This part carries a drone's tilting camera on rubber dampers. Datum: centre of the tilt axis; x left, y to the tail, z up (mm).

- Head: 7 g, 16.4 wide, reaching 13.2 from the axis at the lens and 10.1 at the back. Free from -90 to +60 degrees; stopped before 130 each way.
- Left: the tilt motor's face at x 8.6, with a 2 mm pilot and M1.6 holes at y ±3.1. The motor is already in the head, which is laid in from above.
- Right: a bearing pivot with a collar 8.2 across, from x -8.6 to -10.2, goes in afterwards from outside.
- Four dampers at (±10, 16.2) and (±10, 25.4), z 0, with grooves 4.2 across and 1.2 wide.
- Screws at (±12.6, 20.6) and plugs at x -1.6 and 4.2, y 24, lie below and are reached from above.
- 1 m drop: 7 N on the head, any direction.
- 1,000,000 a year.

Stiff, light arms call for glass-filled polyamide, PA6-GF30, injection moulded. The mould parts at the height of the tilt axis, and a slide on each side forms an arm's outer face and its holes.

Two arms join a bridge 11.6 mm behind the axis. If one arm takes the whole 7 N sideways, its root, about 5.2 × 1.4 mm, sees 7 × 11.6 / 1.7 = 48 MPa, which this material bears. Tabs on the bridge catch the head at about 120 degrees.

The motor's pilot lies in a slot that is open at the top, so the head drops straight in. The right arm has an 8.34 mm hole with a lead-in, for the collar and its adhesive.

Behind the bridge a 1.2 mm plate fills the dampers' grooves, stiffened by two ribs 4.8 mm high. It is open at the rear over the plugs, and notched at both edges for the screwdriver.

CAD program (FreeCAD, mm):

```python
"""Gimbal yoke."""

import math

import FreeCAD as App
import Part
from FreeCAD import Vector

BOND_PLAY = 0.14
TILT_Y = -50
TILT_SCREW_R = 3.1
TILT_PILOT_D = 2
ARM_X = 8.6
ARM_OUT = 10.2
ARM_R = 6.4
TILT_SCREW_X = ARM_OUT - 0.85  # under the heads, which lie flush
SEAT_PLAY = 0.04
PIVOT_BEARING = (5, 8, 2)
PIVOT_LEAD = 0.3
COLLAR_D = PIVOT_BEARING[1] + 0.2
DAMPERS = [(side * 10, y) for y in (-33.8, -24.6) for side in (-1, 1)]
DAMPER_NECK = 4.2
YOKE_T = 1.2
BRACKET_SCREW = (12.6, -29.4)


def mirrored(x, y):
    return [(-x, y), (x, y)]


def post(x, y, z0, z1, d):
    """A boss, pin or hole, d across."""
    return Part.makeCylinder(d / 2, z1 - z0, Vector(x, y, z0))


def pad(x, y, z0, z1, size, radius=0):
    """A block of that size, with round corners if it has a radius."""
    block = Part.makeBox(size[0], size[1], z1 - z0, Vector(x - size[0] / 2, y - size[1] / 2, z0))
    if radius:
        corners = [e for e in block.Edges if e.BoundBox.XLength < 0.001 and e.BoundBox.YLength < 0.001]
        block = block.makeFillet(radius, corners)
    return block


def polar(radius, angle):
    return radius * math.cos(math.radians(angle)), radius * math.sin(math.radians(angle))


def across(profile, width, x=0):
    """A profile of (y, z), so wide along x."""
    points = [Vector(x - width / 2, y, z) for y, z in profile]
    return Part.Face(Part.makePolygon(points + points[:1])).extrude(Vector(width, 0, 0))


def along_x(x0, x1, d, y=0, z=0):
    return Part.makeCylinder(d / 2, x1 - x0, Vector(x0, y, z), Vector(1, 0, 0))


def yoke_holes():
    """The idle pivot's seat; the slot, open at the top, in whose round end the motor's pilot lies; and the motor's counterbored screw holes."""
    pilot = TILT_PILOT_D + SEAT_PLAY
    slot = along_x(ARM_X, ARM_OUT, pilot).fuse(across(
        [(-pilot / 2, 0), (pilot / 2, 0), (pilot / 2 + 0.4, ARM_R + 0.3), (-pilot / 2 - 0.4, ARM_R + 0.3)],
        ARM_OUT - ARM_X, (ARM_OUT + ARM_X) / 2))
    seat = COLLAR_D + BOND_PLAY
    mouth = Part.makeCone(seat / 2 + PIVOT_LEAD, seat / 2, PIVOT_LEAD, Vector(-ARM_OUT, 0, 0), Vector(1, 0, 0))
    return [along_x(-ARM_OUT, -ARM_X, seat).fuse(mouth), slot,
            *[along_x(ARM_X, ARM_OUT, 1.8, y).fuse(along_x(TILT_SCREW_X, ARM_OUT, 3.15, y))
              for y in (-TILT_SCREW_R, TILT_SCREW_R)]]


def make_yoke():
    """Its bridge stops the head at 120 degrees each way, when the motor has no power. Its plate is open at the back, over the plugs."""
    bridge, stop, inner = 11.6, 3.7, ARM_X + 0.2
    holes = [(x, y - TILT_Y) for x, y in DAMPERS]
    (rail, rear), rib = holes[-1], 6.1

    low, high = Vector(-ARM_OUT, *polar(ARM_R, -68)), Vector(-ARM_OUT, *polar(ARM_R, 68))
    arc = Part.Arc(high, Vector(-ARM_OUT, -ARM_R, 0), low).toShape()
    sides = Part.makePolygon([low, Vector(-ARM_OUT, bridge + 0.6, -2.4), Vector(-ARM_OUT, bridge + 0.6, 2.4), high])
    yoke = Part.Face(Part.Wire([arc] + sides.Edges)).extrude(Vector(2 * ARM_OUT, 0, 0))

    points = [Vector(side * (inner + abs(z) * 0.015), bridge, side * z) for side in (1, -1) for z in (-8, 0, 8)]
    yoke = yoke.cut(Part.Face(Part.makePolygon(points + points[:1])).extrude(Vector(0, -20, 0)))

    pads = [pad(0, bridge + 0.65, -2.4, 2.4, (2 * ARM_OUT, 1.3)),
            pad(ARM_X + 0.3, 0, -2.4, 2.4, (0.6, 9.4)),
            pad(0, bridge + 0.65, -stop, stop, (8, 1.3)),
            *[pad(x, y, -2.4, 2.4, (1.2, rear - bridge + 1)) for x, y in mirrored(rib, (bridge + rear) / 2 + 1)]]

    z0, z1 = -YOKE_T / 2, YOKE_T / 2
    plate = pad(0, (holes[0][1] + rear) / 2, z0, z1, (2 * rail + 6.6, rear - holes[0][1] + 7.2), 3)
    plate = plate.cut([
        pad(0, rear, z0, z1, (2 * rib - 1.2, 15), 1.5),
        *[post(x, y, z0, z1, DAMPER_NECK) for x, y in holes],
        *[post(x, y, z0, z1, 3.4) for x, y in mirrored(BRACKET_SCREW[0] + 0.4, BRACKET_SCREW[1] - TILT_Y)]])

    yoke = yoke.multiFuse(pads + [plate]).removeSplitter()
    return yoke.cut(yoke_holes()).removeSplitter()


result = make_yoke()
Part.show(result)
```
